A fogger must tilt on a robot's deck from level to 30 degrees nose-up, be locked at any angle by hand tools, and never swing further. Its cradle is 210 mm wide. The datum is the middle of a flat steel mounting plate with four M6 threads, 130 mm apart across and 90 mm along. The tilt axis lies 149.4 mm above it. On each side of the cradle are three M8 threads: one on the axis, and two straight below it at 20 and 38 mm when the fogger is level. Fogger and fuel weigh about 18 kg, and bumps triple that in any direction. Design the support between plate and cradle, for 100 robots a year.

One folded U holds both sides in line without welding, so I cut it from 4 mm S235 and bend it twice. Its inside width is 210 mm, and the cheeks lie flat on the cradle where the screws clamp them.

The worst load is sideways: 530 N, or 265 N a cheek, 145 mm above the fold. At the foot, 136 mm wide, the section modulus is 136 × 4² / 6 = 363 mm³, which gives 106 MPa against a yield of 235. Higher up the moment falls, so the cheeks taper to an 18 mm radius round the pivot.

Each cheek has an 8.2 mm pivot hole and two arc slots of the same width, at radii of 20 and 38 mm. The slots span exactly 30 degrees, so their ends are the stops and no extra piece is needed. Two clamp screws a side, away from the axis, lock the angle. Four 6.6 mm holes take the plate's screws.

The part in CadQuery (millimetres):

```python
"""Fork. The ends of its curved slots stop the fogger's tilt."""

import math
import cadquery as cq

CLEAR = {3: 3.4, 4: 4.5, 5: 5.5, 6: 6.6, 8: 9, 10: 11}  # clearance holes
WASHER_M6 = (6.4, 12, 1.6)
SLIP = 0.2  # play of the M8 screws in the pivot hole and the slots
HULL_TOP = 398
DECK_T = 2
DECK_UNDER = HULL_TOP + WASHER_M6[2]
DECK_Z = DECK_UNDER + DECK_T
TRUNNION = (462, 567)
ELEVATION_MAX = 30
BUFFER_H = 10
MOUNT_T = 6
FORK_BOLTS = (130, 90)
FORK_Z = DECK_Z + BUFFER_H + MOUNT_T
FORK_T, FORK_FOOT, FORK_HEAD_R, CLAMP_R = 4, 136, 18, (20, 38)
GUARD_R = 56
CHAMBER_X = 46
SADDLE_T = 3
SADDLE_X = CHAMBER_X + GUARD_R
FORK_X = SADDLE_X + SADDLE_T


def polar(r, degrees, centre=(0, 0)):
    return centre[0] + r * math.cos(math.radians(degrees)), centre[1] + r * math.sin(math.radians(degrees))


def channel(half, depth, height, r):
    """A block with its two lower long edges rounded."""
    return (
        cq.Workplane("XY")
        .box(2 * half, depth, height, centered=(True, True, False))
        .edges("|Y and <Z")
        .fillet(r)
    )


def tangent(a, b):
    """The outward direction of the belt's run from one circle (x, y, radius) to the next."""
    return math.degrees(math.atan2(b[1] - a[1], b[0] - a[0]) - math.acos((a[2] - b[2]) / math.dist(a[:2], b[:2])))


high, half, knee = TRUNNION[1] - FORK_Z, FORK_FOOT / 2, 20
head, knee_r = (0, high), 10
right, left = (half - knee_r, knee), (knee_r - half, knee)
lean = tangent((*right, knee_r), (*head, FORK_HEAD_R))

# side view: foot, knees and head
side = (
    cq.Workplane("YZ")
    .moveTo(-half, -knee)
    .lineTo(half, -knee)
    .lineTo(half, knee)
    .threePointArc(polar(knee_r, lean / 2, right), polar(knee_r, lean, right))
    .lineTo(*polar(FORK_HEAD_R, lean, head))
    .threePointArc(polar(FORK_HEAD_R, 90, head), polar(FORK_HEAD_R, 180 - lean, head))
    .lineTo(*polar(knee_r, 180 - lean, left))
    .threePointArc(polar(knee_r, 180 - lean / 2, left), (-half, knee))
    .close()
    .moveTo(*head)
    .circle((8 + SLIP) / 2)
)

# curved slots for the clamp screws
w = (8 + SLIP) / 2
start, middle, end = (a * ELEVATION_MAX - 90 for a in (0, 0.5, 1))
for r in CLAMP_R:
    side = (
        side.moveTo(*polar(r + w, start, head))
        .threePointArc(polar(r + w, middle, head), polar(r + w, end, head))
        .threePointArc(polar(w, end + 90, polar(r, end, head)), polar(r - w, end, head))
        .threePointArc(polar(r - w, middle, head), polar(r - w, start, head))
        .threePointArc(polar(w, start - 90, polar(r, start, head)), polar(r + w, start, head))
        .close()
    )

fork = (
    channel(FORK_X + FORK_T, FORK_FOOT, high + FORK_HEAD_R, 2 * FORK_T)
    .cut(channel(FORK_X, 2 * FORK_FOOT, high + FORK_HEAD_R, FORK_T).translate((0, 0, FORK_T)))
    .intersect(side.extrude(2 * FORK_X, both=True))
    .cut(cq.Workplane("XY").rarray(*FORK_BOLTS, 2, 2).circle(CLEAR[6] / 2).extrude(FORK_T))
)

result = fork
```
